Each end of a cam shaft leaves an oil-filled housing through a taper roller bearing. A cap must hold the bearing in, keep the oil in and let the shaft out. Depths are counted from the housing's side face.

- Recess in the housing: 77.5 mm across, 8 mm deep; below it the 47 mm bearing bore.
- Bearing's outer ring: face 15.5 mm deep, with a 1.2 mm shim (40/46.5) on it.
- Four M5 threads on a 64 mm circle, at 45°.
- Shaft 22 mm; shaft seal 22 × 35 × 7; O-ring 43 × 2 for the bore.
- A 38 mm lock nut on the shaft reaches up to 4.3 mm deep.
- At one end a gearbox adapter lies flat on the side face and centres on the cap with a 48 mm bore.
- Free height outside: 17 mm.
- Thrust 6,200 N. Two per unit, 800 a year.

The cap centres the gearbox adapter as well as the seal, so spigot, seal bore and hub must run true to each other. I turn it from free-cutting steel, with spigot, O-ring groove and seal bore in one chucking, and zinc plate it.

The 46.96 mm spigot is 6.3 mm long and presses on the shim. Its 40 mm bore passes the lock nut with 1 mm all round. A groove 1.55 mm deep squeezes the 2 mm O-ring by 22%.

The plate lies 0.3 mm below the side face, and the screw heads are sunk, so the adapter rests on the housing alone. That leaves 2.5 mm under each head: 6,200/4 = 1,550 N over π × 8.5 × 2.5 = 67 mm² is 23 MPa in shear.

The 47.96 mm hub stands 13.5 mm out. The seal goes in from inside, against a 2 mm lip.

The part in build123d (millimetres):

```python
"""Bearing cap."""

from math import cos, hypot, radians, sin
from build123d import *

RUN = 0.04
TAPER = (25, 47, 15)
SHAFT_SEAL = (22, 35, 7)
GROOVE_W = 2.65
GROOVE_DEPTH = 1.55
PAD_X = 114.5
BEARING_X = 84
CAP_HUB_D, CAP_END = 48, 128
CAP_D, CAP_T, CAP_R, CAP_LIP, CAP_SUNK, SHIM = 77, 8, 32, 2, 0.3, (40, 46.5, 1.2)
BEARING_END = BEARING_X + TAPER[2]
CAP_SPIGOT = PAD_X - CAP_T - BEARING_END - SHIM[2]
CAP_HUB = CAP_END - PAD_X
SCREWS = {4: (0.7, 4.5, 7, 8), 5: (0.8, 5.5, 8.5, 10), 6: (1, 6.6, 10, 11), 8: (1.25, 9, 13, 15), 10: (1.5, 11, 16, 18)}
SUNK = 0.5
TOP = (Align.CENTER, Align.CENTER, Align.MAX)


def circle_of(radius, count, start=0):
    return [(radius * cos(radians(start + 360 * k / count)), radius * sin(radians(start + 360 * k / count))) for k in range(count)]


def chamfered(points):
    """The corners (r, z) of a turned outline; a third number is the chamfer at that corner."""
    out = []
    for before, (r, z, *size), after in zip(points[-1:] + points, points, points[1:] + points[:1]):
        for u, v, *_ in (before, after) if size else ():
            share = size[0] / hypot(u - r, v - z)
            out.append((r + (u - r) * share, z + (v - z) * share))
        out += [] if size else [(r, z)]
    return out


def section(points):
    return Face(Wire.make_polygon([(r, 0, z) for r, z in chamfered(points)]))


def holes(plane, places, d, depth):
    with Locations(plane), Locations(*places):
        Cylinder(d / 2, depth, align=TOP, mode=Mode.SUBTRACT)


def screw_seats(plane, places, size, depth, sunk=None):
    holes(plane, places, SCREWS[size][1], depth)
    holes(plane, places, SCREWS[size][3], sunk or size + SUNK)


def level(z):
    return Plane.XY.offset(z)


CAP_HOLES = circle_of(CAP_R, 4, 45)
CAP_FOOT = -CAP_T - CAP_SPIGOT
GROOVE_Z = -CAP_T - CAP_SPIGOT / 2
CAP_OUTLINE = [(SHIM[0] / 2, CAP_FOOT), ((TAPER[1] - RUN) / 2, CAP_FOOT, 0.5), ((TAPER[1] - RUN) / 2, -CAP_T), (CAP_D / 2, -CAP_T, 0.3), (CAP_D / 2, -CAP_SUNK, 0.3),
               ((CAP_HUB_D - RUN) / 2, -CAP_SUNK), ((CAP_HUB_D - RUN) / 2, CAP_HUB, 1.5), (SHAFT_SEAL[0] / 2 + 1, CAP_HUB), (SHAFT_SEAL[0] / 2 + 1, CAP_HUB - CAP_LIP),
               (SHAFT_SEAL[1] / 2, CAP_HUB - CAP_LIP), (SHAFT_SEAL[1] / 2, -CAP_LIP, 1), (SHIM[0] / 2, -CAP_LIP)]

with BuildPart() as cap:
    revolve(section(CAP_OUTLINE), Axis.Z)
    with BuildSketch(Plane.XZ), Locations((TAPER[1] / 2, GROOVE_Z)):
        Rectangle(2 * GROOVE_DEPTH, GROOVE_W)
    revolve(axis=Axis.Z, mode=Mode.SUBTRACT)
    screw_seats(level(0), CAP_HOLES, 5, CAP_T)

result = cap.part
```
